Front frame of a panel controller, size 96 to IEC 61554: 96 x 96 outside, over a 92.4 square opening in a steel door. Datum: the opening's centre, z out from the door's face.

Behind and inside it:
- a circuit board with its front at z 7.5, and M3 screws from the rear at ±38.5, ±38.5 that pull board and rear case toward the frame
- the rear case's front edge, 91.6 square with corners of radius 3, which comes through the opening and reaches z 4 inside the frame
- a display, 74 x 58, centred 3.5 above the middle, front at z 15.8
- five keys, 11 diameter, at 15 pitch, 33.5 below the middle; their 12.5 brims reach z 13.5 and must stay behind the frame with 0.5 of play
- a printed front sheet, 88 x 88 x 1, glued on and flush with the front.

Mains circuits lie close behind, so the frame must be flame retardant. 600 a year.

The frame carries the board, guides the keys and backs the front sheet. PC-ABS of V0 grade is tough, insulating and moulds to a clean visible face.

Height follows from the stack: the display ends at 15.8, 0.2 of air and the 1 mm sheet bring the front to 17. The sheet lies in an 88.4 recess. Behind it a 2 mm wall ends at z 14, which gives the key brims their 0.5 of play.

The wall has a 75 x 59 window, so the display passes through it, and five 11.5 holes for the keys. Four posts, 6.6 in diameter, come back to z 7.5 and seat the board. Their 4 mm holes take M3 brass inserts, since the screws clamp the whole controller and may be undone for service.

The side walls are about 2 mm with 2 degrees of draft. Inside they stand 92.2 apart at the rear and 91.92 at z 4, which leaves the rear case 0.16 a side. That is tight: frame and case must each hold their width there to ±0.15, which uses up 0.30 of the 0.32. Their rear edge bears on the door round the opening, 1.8 mm wide.

The model, in FreeCAD:

```python
"""Bezel."""

import math
import FreeCAD as App
import Part
from FreeCAD import Vector

DRAFT = 1  # degrees, on mouldings
BEZEL = 96
BEZEL_H = 17
METER_WALL = 2
FASCIA, FASCIA_T = 88, 1
WINDOW_W, WINDOW_H, WINDOW_Y = 72, 56, 3.5
KEY_D = 11
KEY_Y = -33.5
KEY_X = [15 * k for k in range(-2, 3)]
BOARD_T = 1.6
DISPLAY_BOARD_Z = 5.9
BOARD_TOP = DISPLAY_BOARD_Z + BOARD_T
BOARD_SCREWS = [(x, y) for x in (-38.5, 38.5) for y in (-38.5, 38.5)]


def outline(w, h, r, z):
    """A rounded rectangle about the Z axis, at height z."""
    a, b = w / 2 - r, h / 2 - r
    up = Vector(0, 0, 1)
    return Part.Wire([
        Part.makeCircle(r, Vector(a, b, z), up, 0, 90),
        Part.makeLine(Vector(a, b + r, z), Vector(-a, b + r, z)),
        Part.makeCircle(r, Vector(-a, b, z), up, 90, 180),
        Part.makeLine(Vector(-a - r, b, z), Vector(-a - r, -b, z)),
        Part.makeCircle(r, Vector(-a, -b, z), up, 180, 270),
        Part.makeLine(Vector(-a, -b - r, z), Vector(a, -b - r, z)),
        Part.makeCircle(r, Vector(a, -b, z), up, 270, 360),
        Part.makeLine(Vector(a + r, -b, z), Vector(a + r, b, z)),
    ])


def pad(w, h, start, end, r, taper=0):
    """A rounded block from start up to end; a positive taper narrows it on the way."""
    base = outline(w, h, r, start)
    if not taper:
        return Part.Face(base).extrude(Vector(0, 0, end - start))
    inset = (end - start) * math.tan(math.radians(taper))
    top = outline(w - 2 * inset, h - 2 * inset, r - inset, end)
    return Part.makeLoft([base, top], True, True)


def edges_at(shape, z):
    """The edges that lie at this height."""
    return [e for e in shape.Edges if all(abs(v.Z - z) < 0.01 for v in e.Vertexes)]


def keys():
    return [(x, KEY_Y) for x in KEY_X]


face = BEZEL_H - FASCIA_T
under = face - METER_WALL
depth = under - BOARD_TOP

bezel = pad(BEZEL, BEZEL, 0, BEZEL_H, r=2.5, taper=2)
bezel = bezel.makeFillet(1, edges_at(bezel, BEZEL_H))
inside = BEZEL - 2 * METER_WALL + 0.2
bezel = bezel.cut(pad(inside, inside, 0, under, r=1.5, taper=2))
bezel = bezel.cut(pad(FASCIA + 0.4, FASCIA + 0.4, face, BEZEL_H, r=1.5))

# Screw bosses, narrowing downwards from the underside of the face
boss_r = 6.6 / 2
boss_end_r = boss_r - depth * math.tan(math.radians(DRAFT))
bosses = [Part.makeCone(boss_end_r, boss_r, depth, Vector(x, y, BOARD_TOP)) for x, y in BOARD_SCREWS]
bezel = bezel.multiFuse(bosses).removeSplitter()
bezel = bezel.makeFillet(0.5, edges_at(bezel, under))

# Screw holes, narrowing upwards
hole_r = 4 / 2
hole_end_r = hole_r - depth * math.tan(math.radians(0.5))
cuts = [Part.makeCone(hole_r, hole_end_r, depth, Vector(x, y, BOARD_TOP)) for x, y in BOARD_SCREWS]

# Window and keys
cuts.append(pad(WINDOW_W + 3, WINDOW_H + 3, under, face, r=0.5).translated(Vector(0, WINDOW_Y, 0)))
cuts += [Part.makeCylinder((KEY_D + 0.5) / 2, face - under, Vector(x, y, under)) for x, y in keys()]
bezel = bezel.cut(cuts)

result = bezel.removeSplitter()
Part.show(result)
```
